- The pin on which a leg exerciser's lifting strut swings, where the drive carriage pushes it.
- Datum: the machine's middle plane, square to the pin.
- Carriage side: two plastic bushes, bore 10, each 10 long, outer faces at ±21.
- Strut side: two steel lugs, 4 thick, inner faces at ±21.5, holes reamed to 10.
- The lugs must stay free to turn and float sideways; the pin must come out for repair.
- Load: 1,000 N along the machine together with 250 N downward, shared by both ends; a leg leaning to one side adds up to 47 N m of roll about the machine's length.
- Swings slowly through about 57 degrees, for 4,500 hours in all.
- Wiped with disinfectant; drinks may be spilt on it.
- Yearly need: 1,500.

Disinfectant and a running fit rule out a coated pin, so this is turned from 303 stainless, which cuts and taps cleanly.

The diameter is 9.95 mm, to turn in the 10 mm bushes. The lugs measure 51 mm over their outer faces. I make the pin 51.4 mm, so a washer screwed to each end seats on the pin and not on the lugs, which stay free. Both ends have an M6 thread 12 mm deep, and either end can be opened for repair.

The roll puts 47 / 0.047 = 1,000 N more on one lug, so that end takes 500 N along and 1,125 N down, 1,231 N in all. From the middle of a lug to the middle of its bush is 7.5 mm, so the moment is 9.2 N m. The threaded section there has a modulus of 84 mm³, which gives 110 MPa. The bush beside it carries about 1,670 N, or 17 MPa, so its wear is to be tested. Chamfers of 0.3 mm lead the pin through the bushes.

The model, in build123d:

```python
"""Strut axle. It lies along z with one end at z = 0; the machine's middle plane is at z = 25.7."""

from build123d import *

UP = (Align.CENTER, Align.CENTER, Align.MIN)
PITCH = {3: 0.5, 4: 0.7, 5: 0.8, 6: 1}
RUN = 0.05  # comes off a pin that turns in a bush
SLEEVE_L = 40
AXLE_D = 10
LUG_T = 4
LUG_PLAY = 0.5


def place(origin, z=(0, 0, 1), x=None):
    """A frame at origin with its z, and its x if that matters, along the given ways."""
    return Plane(origin, x_dir=x, z_dir=z).location if x else Plane(origin, z_dir=z).location


LUG_GAP = SLEEVE_L + 2 * (1 + LUG_PLAY)
AXLE_L = LUG_GAP + 2 * LUG_T + 0.4


def tapped(d, depth):
    """The room of a blind thread, from z = 0 down: the thread, the drill's run beyond it and its point."""
    core, floor = (d - PITCH[d]) / 2, depth + 3 * PITCH[d]
    with BuildPart() as hole:
        with BuildSketch(Plane.XZ):
            Polygon((0, 0), (0, -floor - 0.6 * core), (core, -floor), (core, -depth), (d / 2, -depth), (d / 2, 0), align=None)
        revolve(axis=Axis.Z)
    return hole.part


AXLE_THREAD = 12

with BuildPart() as axle:
    Cylinder((AXLE_D - RUN) / 2, AXLE_L, align=UP)
    chamfer(axle.edges().filter_by(GeomType.CIRCLE), 0.3)
    with Locations(place((0, 0, AXLE_L)), place((0, 0, 0), (0, 0, -1))):
        add(tapped(6, AXLE_THREAD), mode=Mode.SUBTRACT)

result = axle.part
```
